- Closes the gap where three motor leads enter a controller box, holds them against pull, and keeps liquid potting in until it sets.
- Datum: the joint face through the leads' middles is z 0; x points into the box from the screws' line, y along its end wall from the notch's centre.
- Notch through the wall: 45 along y. Its floor at z 0 runs from x −3 to 3.5; above z 6 the wall is only 1.8 thick, from x 1.7 to 3.5.
- Leads: 5.2 across, in silicone bushes 7.1 across and 8 long; they cross x 0 at y 15.6, 0.6 and −14.4, and climb toward +y at 20° on their way out. The box has matching half grooves, 6.6 across.
- Threads in the box: M3 at y −6.9 and 8.1 on x 0.
- Potting level: z 9.6.
- Cover above: z 6 outside the box, z 10 from x 1.5 inward.
- Flooded with sea water outside. 200 a year.

Two jobs share one bar: gripping and damming. The bar is 8 mm wide, as long as the bushes need, and 5.8 mm thick, just under the cover. Along its inner edge a wall 1.8 mm thick, thinned to 1 mm beside the screw heads, rises to 9.8 mm, which is 0.2 mm above the potting and still below the cover's deeper part.

Half grooves of 6.6 mm diameter follow the leads' 20° slope, so the leads aren't kinked. Together with the box's halves they squeeze each 7.1 mm bush by 0.5 mm, which seals it and holds the lead.

The length of 44.8 mm leaves 0.1 mm at each end for sealant. The two M3 screws sit between the leads. Their heads sink 3.1 mm, so they stay under the cover, with 2.7 mm of metal below them.

6061-T6 is stiff enough to press three bushes with two screws. The bar is milled, which needs no tooling, and anodised.

CAD program (FreeCAD, mm):

```python
"""Phase clamp."""

import FreeCAD as App
import Part
from FreeCAD import Vector

FIN_BOTTOM, FIN_H = 28, 72
FIN_Z = FIN_BOTTOM + FIN_H / 2
BOX_T = 21.6
POCKET_FLOOR = 6.1
FLOOR_Y = BOX_T / 2 - POCKET_FLOOR
COVER_HOLE_D = 3.4
COVER_SINK_D = 6
PAD_T = 0.5
POWER_T = 2
PHASE_YS = (15, 0, -15)
POWER_Y = FLOOR_Y - PAD_T  # underside of the power board
PHASE_D = 5.2
SUPPLY_D = 6.4
CLAMP_Y = POWER_Y - POWER_T - SUPPLY_D / 2  # the joint face, through the leads' middles
CLAMP_W = 8
CLAMP_L = 44.8
CLAMP_T = 5.8
DAM_T, CLAMP_SINK = 1.8, 3.1  # the dam rises to the box's rim
BUSH_WALL = 0.95
BUSH_SQUEEZE = 0.5
PHASE_CLAMP = {"side": -1, "z": 67, "slope": 20, "leads": [(PHASE_D, FIN_Z + y + 3.6) for y in PHASE_YS], "screws": (60.1, 75.1)}


def groove_d(lead):
    return lead + 2 * BUSH_WALL - BUSH_SQUEEZE


def lead_grooves(clamp):
    turn = App.Rotation(Vector(0, 0, 1), -clamp["slope"]) * App.Rotation(Vector(0, 1, 0), 90)
    grooves = []
    for d, z in clamp["leads"]:
        groove = Part.makeCylinder(groove_d(d) / 2, 2 * CLAMP_W, Vector(0, 0, -CLAMP_W))
        place = App.Placement(Vector(0, z - clamp["z"], 0), turn)
        grooves.append(groove.transformed(place.toMatrix()))
    return grooves


clamp = PHASE_CLAMP

bar = Part.makeBox(CLAMP_W, CLAMP_L, CLAMP_T, Vector(-CLAMP_W / 2, -CLAMP_L / 2, 0))
dam_x = -clamp["side"] * (CLAMP_W - DAM_T) / 2
dam = Part.makeBox(DAM_T, CLAMP_L, BOX_T / 2 + CLAMP_Y, Vector(dam_x - DAM_T / 2, -CLAMP_L / 2, 0))
bar = bar.fuse(dam).removeSplitter()

for z in clamp["screws"]:
    y = z - clamp["z"]
    bar = bar.cut(Part.makeCylinder(COVER_SINK_D / 2, BOX_T, Vector(0, y, CLAMP_T - CLAMP_SINK)))
    bar = bar.cut(Part.makeCylinder(COVER_HOLE_D / 2, CLAMP_T + 1, Vector(0, y, -1)))

for groove in lead_grooves(clamp):
    bar = bar.cut(groove)

result = bar.removeSplitter()
Part.show(result)
```
